- Closes a motor pod from below and cools the speed controller inside, which sheds roughly 10 W in hover.
- Datum: the motor's axis on the pod's flat underside; X outward along the arm, in mm.
- Pod underside: X from -39 to 33, 47 wide. M3 threads at X = -34.5 and 29.5, Y = ±19.5. The pod's neck drops 6.3 mm below this face at X = -39, and the lamp housing 1.5 mm at X = 33.
- A soft thermal pad, 36 x 36, centred at X = 5.8, is pressed between controller and lid. The inner face must be flat.
- On two of the four pods a spray nozzle hangs from the lid: a 35 mm round flange on two M3 screws at Y = ±13.
- Rotor wash, spray, knocks on the nozzle.
- 800 a year, one type for all pods.

Heat leaves through the pad, across the plate and into the rotor's wash. Through 1 mm of pad at 3 W/m K, 10 W costs only 2.6 K, so the outside surface is what matters. Ten fins, 2 mm thick and 4 mm high, stand on a 3 mm plate with 3.75 mm gaps that spray can rinse.

The fins run across the arm, so the whole section is constant over the 47 mm width. That makes it an extrusion in 6063-T6, which conducts well and fills thin fins. A year's need is under 40 m plus saw cuts.

The nozzle needs a flat seat and some thread. The section is therefore 4 mm thick over its middle 37 mm, and a 36 mm round seat is milled through the fins there. Two M3 threads get the full 4 mm.

The seat's edge alone would thin two fins too far: the one at X = -17 to a sharp foil, under 0.5 mm over 8 mm and nothing at its middle, and the one at X = 17.5 to 0.5 mm. Both are therefore milled away down to the seat between Y = -6 and 6, which leaves ends at least 1 mm thick. A 6 mm cutter does it without touching the next fins.

The front lids carry the same seat unused, which is simpler than stocking two types. Their two nozzle threads go right through, though, and the thermal pad behind them is no seal against spray. Both are therefore filled with neutral silicone, wiped flush inside, before the pad goes on.

The plate ends 0.4 mm short of the pod's inner edge, to clear the neck. With no gap to the lamp housing at X = 33, an extrusion over width could jam there, so the outer end stays back 0.4 mm too, at X = 32.6.

CAD program (FreeCAD, mm):

```python
"""Pod lid. The speed controller's heat sink; a pad among the fins takes the nozzle."""

import FreeCAD as App
import Part
from FreeCAD import Vector

SIDES = (-1, 1)
CENTRE = [(0, 0)]
CLEAR = {3: 3.4, 4: 4.5, 5: 5.5}  # ISO 273 medium
POD_BACK = 39
POD_END = 33
POD_W = 47
LID_T, LID_FIN, LID_PAD, LID_PAD_T = 3, (2, 4), 36, 4
LID_FINS = [-28.5 + 5.75 * k for k in range(10)]
LID_GAP = 0.4  # at each end, to the pod's neck and to the lamp housing
LID_FIN_CUT = (40, 12)  # takes away the two fins that the seat's edge would thin to a foil
LID_SCREWS = [(x, y) for x in (-34.5, 29.5) for y in (-19.5, 19.5)]
ROOT_SCREW_Y = 13


def box_down(x, z, length, width, height):
    """A box centred on x and on the piece's middle plane, with its top at z."""
    return Part.makeBox(length, width, height, Vector(x - length / 2, -width / 2, z - height))


def holes(shape, z, spots, d, depth):
    """Round holes that go in from a plane."""
    for x, y in spots:
        shape = shape.cut(Part.makeCylinder(d / 2, depth, Vector(x, y, z - depth)))
    return shape


plate = box_down((POD_END - POD_BACK) / 2, 0, POD_END + POD_BACK - 2 * LID_GAP, POD_W, LID_T)
pad = box_down(0, 0, LID_PAD + 1, POD_W, LID_PAD_T)
fins = [box_down(x, -LID_T, LID_FIN[0], POD_W, LID_FIN[1]) for x in LID_FINS]
lid = plate.multiFuse([pad] + fins).removeSplitter()

lid = lid.cut(box_down(0, -LID_PAD_T, LID_FIN_CUT[0], LID_FIN_CUT[1], LID_FIN[1]))
lid = holes(lid, -LID_PAD_T, CENTRE, LID_PAD, LID_FIN[1])
lid = holes(lid, 0, LID_SCREWS, CLEAR[3], LID_T)
lid = holes(lid, 0, [(0, s * ROOT_SCREW_Y) for s in SIDES], 3, LID_PAD_T)  # filled with neutral silicone on the front pods

result = lid.removeSplitter()
Part.show(result)
```
